Two gearmotors lie end to end in the tail of a small robot, and this part clamps both. From the middle of the axle, their 15 mm cans, with flats 6 mm above and below, run from 5.9 to 31.4 mm each side; gearboxes 13 mm wide follow, and solder tabs fill the middle. The steel tail is 48.6 mm wide, its top 0.8 mm above the axle, with M3 threads 10.2 mm fore and aft, at 6.75 and 20.25 mm each side. A groove along the axle, 15.2 mm wide with its floor 6 mm below the axle, carries the cans. Wheel cups of 19 mm bore turn round the motors from 25 mm outward. A rubber pad, 7 x 9 x 3 mm, on each can at 17 mm must be squeezed by 0.7 mm. A circuit board's rear edge, 11 mm ahead and 16.3 mm up, needs support against a finger's push. Each motor stalls at 0.38 N m and must not shift endways. Volume: 300 a year.

Pockets, hooks and posts point in several directions, and 300 a year don't pay for a mould. I have it sintered from PA12 powder, which needs no supports.

It is a saddle that sits solid on the tail with eight screws through ears 5 mm thick, so the pads' squeeze doesn't depend on the screws' torque. The pad pockets leave 1 mm all round for the rubber to bulge. The roof is nominally 0.2 mm above the cans' flats and stops them from turning in a stall.

Behind each can stands a 1.2 mm rib, with 0.4 mm of play. In front, a hood of 17.8 mm diameter reaches into the wheel cup with 0.6 mm to spare. Its 1.5 mm hook catches 0.8 mm of the can's shoulder on each side of the gearbox. The hoods also straddle the tail with 0.2 mm of play and centre the part.

Two posts rise between the screws to the board's rear edge. A window in the middle lets the motor leads out.

The part in build123d (millimetres):

```python
"""Motor bracket. A saddle that is screwed down solid at 0.1 N m, and squeezes a rubber pad onto each can.
Each can lies between a rib behind it and a hood that hooks over its front shoulders; the hoods straddle the tail and centre the saddle.
x points forward, y to the left and z up, from an origin 9.2 mm below the middle of the axle."""

from build123d import *

CAN_D, CAN_FLATS, CAN_L = 15, 12, 25.5
GEARBOX_W, GEARBOX_L = 13, 10
GEARBOX_Y = 41.4  # both wheels sit alike, with their shaft tips 0.6 inside the class limit of 100 mm
CAN_Y = GEARBOX_Y - GEARBOX_L - CAN_L
AXLE_Z = 9.2
BODY_H = 23.5
TAIL_W = 48.6
TAIL_H = 10
HEAD_D = 6
CLAMP_X, CLAMP_PITCH = 10.2, 13.5
CLAMP_SCREWS = [(x, k * CLAMP_PITCH) for x in (-CLAMP_X, CLAMP_X) for k in (-1.5, -0.5, 0.5, 1.5)]
BRACKET_TOP_Z, BRACKET_TOP_W, BRACKET_W = 19, 13, 18.4
EAR_D, EAR_Z, CLEAR_D = 6.4, 15, 3.4
CAN_PLAY, STOP_PLAY, STOP_T, STOP_Z, ROOF_Z = 0.2, 0.4, 1.2, 14, 16.8
LEAD_WINDOW_X, LEAD_WINDOW_W = 2.5, 6.8
HOOD_D, HOOD_Z, HOOD_PLAY, HOOK_T, HOOK_PLAY = 17.8, 6.7, 0.2, 1.5, 0.1  # inside the hubs
POST_X, POST_T, POST_W, POST_TOP_W, POST_NECK_Z = 9, 4.8, 6.4, 2.4, 21.5  # under the controller's rear edge
GRIP_W, GRIP_L, GRIP_T, GRIP_SQUEEZE, GRIP_ROOM, GRIP_Y = 7, 9, 3, 0.7, 1, 17
CAN_TOP = AXLE_Z + CAN_FLATS / 2
SPACER_H = 2
BOARD_Z = BODY_H + SPACER_H
UP = (Align.CENTER, Align.CENTER, Align.MIN)

can_end, room_end = CAN_Y + CAN_L + HOOK_PLAY, CAN_Y - STOP_PLAY
post_y, post_top = CLAMP_PITCH - POST_W / 2, CLAMP_PITCH - POST_W / 2 + POST_TOP_W
with BuildPart() as bracket:
    with BuildSketch(Plane.XZ):
        Polygon((-BRACKET_W / 2, TAIL_H), (BRACKET_W / 2, TAIL_H), (BRACKET_W / 2, EAR_Z), (BRACKET_TOP_W / 2, BRACKET_TOP_Z),
                (-BRACKET_TOP_W / 2, BRACKET_TOP_Z), (-BRACKET_W / 2, EAR_Z), align=None)
    extrude(amount=TAIL_W / 2, both=True)
    with BuildSketch(Plane.XY.offset(TAIL_H)):
        with Locations(CLAMP_SCREWS):
            Circle(EAR_D / 2)
    extrude(amount=EAR_Z - TAIL_H)
    # Hoods
    with BuildSketch(Plane.XZ):
        with Locations((0, AXLE_Z)):
            Circle(HOOD_D / 2)
        with Locations((0, HOOD_Z)):
            Rectangle(BRACKET_W, HOOD_D, align=(Align.CENTER, Align.MIN), mode=Mode.INTERSECT)
    extrude(amount=can_end + HOOK_T, both=True)
    Box(BRACKET_W, TAIL_W + 2 * HOOD_PLAY, TAIL_H, align=UP, mode=Mode.SUBTRACT)
    # Posts that take a finger's push on the circuit board's plug and switches
    with BuildSketch(Plane.YZ.offset(POST_X)):
        Polygon((post_y, TAIL_H), (post_y + POST_W, TAIL_H), (post_y + POST_W, EAR_Z), (post_top, POST_NECK_Z), (post_top, BOARD_Z),
                (post_y, BOARD_Z), align=None)
        mirror(about=Plane.YZ)
    extrude(amount=POST_T)
    with Locations([(x, y, EAR_Z) for x, y in CLAMP_SCREWS]):
        Cylinder((HEAD_D + 0.6) / 2, BRACKET_TOP_Z - EAR_Z, align=UP, mode=Mode.SUBTRACT)
        Hole(CLEAR_D / 2)
    # Room for the cans, for their solder tabs between the ribs, and for the gearboxes between the hooks
    for y0, y1, roof in ((-can_end, -room_end, CAN_TOP + CAN_PLAY), (room_end, can_end, CAN_TOP + CAN_PLAY),
                         (-room_end, room_end, STOP_Z), (STOP_T - room_end, room_end - STOP_T, ROOF_Z)):
        with BuildSketch(Plane.XZ.offset(-y1)):
            with Locations((0, AXLE_Z)):
                Circle(CAN_D / 2 + CAN_PLAY)
            Rectangle(CAN_D + 2 * CAN_PLAY, AXLE_Z, align=(Align.CENTER, Align.MIN))
            Rectangle(BRACKET_W, roof, align=(Align.CENTER, Align.MIN), mode=Mode.INTERSECT)
        extrude(amount=y1 - y0, mode=Mode.SUBTRACT)
    with GridLocations(0, 2 * (can_end + HOOK_T / 2), 1, 2):
        Box(GEARBOX_W + 2 * CAN_PLAY, HOOK_T + 2 * STOP_PLAY, CAN_TOP + CAN_PLAY, align=UP, mode=Mode.SUBTRACT)
    with GridLocations(0, 2 * GRIP_Y, 1, 2):
        Box(GRIP_W + 2 * GRIP_ROOM, GRIP_L + 2 * GRIP_ROOM, CAN_TOP + GRIP_T - GRIP_SQUEEZE, align=UP, mode=Mode.SUBTRACT)
    with BuildSketch(Plane.XY.offset(TAIL_H)):
        with Locations((LEAD_WINDOW_X, 0)):
            RectangleRounded(BRACKET_W, LEAD_WINDOW_W, 1.5, align=(Align.MIN, Align.CENTER))
    extrude(amount=BRACKET_TOP_Z, mode=Mode.SUBTRACT)

result = bracket.part
```
